- A cross member in the front frame of a trolley's load deck. It takes one bolt from each of two swivel casters.
- It joins two arms of 30 mm square tube, whose inner faces stand 300.8 mm apart.
- The caster plates lie flat across its underside and the arms' undersides. A deck panel lies on the arms' tops.
- Bolts: M8, from below, 97.4 mm either side of the middle.
- Each caster carries about 1.4 kN. In its worst swivel position about 0.7 kN of that presses upward at this bolt.
- Once the frame is built, nobody can reach inside it to hold a nut.
- Wet floors; 600 a year.

The underside must be level with the arms for the caster plates, and the top must stay below the deck panel. That sets a 30 mm height, so I use the same kind of 30 × 30 × 3.2 mm S355 tube, sawn square to 300.8 mm.

Strength isn't the issue. Each bolt acts 53 mm from an arm: 700 × 53 = 37 N m, or about 20 MPa at the drilled section.

The threads decide the details. A 3.2 mm wall is thin for M8, and the ends are closed by welding, so each bolt gets a rivet nut set from below. The wall has an 11 mm hole with a small countersink, which lets the nut's head lie flush and the caster plate sit flat. The upper wall stays undrilled. The tube is powder coated with its frame.

The model, in CadQuery:

```python
"""Caster tube."""

import cadquery as cq

WASHER = 1.6
CHAMFER = 0.5
RIVET_NUT = {5: (7, 4, 10.5), 6: (9, 4.5, 12), 8: (11, 5.5, 14.5)}  # outside diameter, plain length and whole length as set
TUBE, TUBE_WALL, SIDE_X = 30, 3.2, 197
FRONT_ARM_X = SIDE_X - TUBE - WASHER
CASTER_BOLT_X = 34
CASTER_X = FRONT_ARM_X - CASTER_BOLT_X


def rivet_seat(body, points, d, wall):
    """The hole for a rivet nut whose head lies flush."""
    diameter = RIVET_NUT[d][0]
    return body.pushPoints(points).cskHole(diameter, diameter + 2 * CHAMFER, 90, depth=wall)


def box_section(length, w, h, wall):
    """A hollow section; its corners are one millimetre round inside."""
    outside = cq.Workplane("XY").box(length, w, h).edges("|X").fillet(wall + 1)
    inside = cq.Workplane("XY").box(length, w - 2 * wall, h - 2 * wall).edges("|X").fillet(1)
    return outside.cut(inside)


tube = box_section(2 * FRONT_ARM_X - TUBE, TUBE, TUBE, TUBE_WALL)
result = rivet_seat(
    tube.faces("<Z").workplane(origin=(0, 0, 0)),
    [(k * (CASTER_X - CASTER_BOLT_X), 0) for k in (1, -1)],
    8,
    TUBE_WALL,
)
```
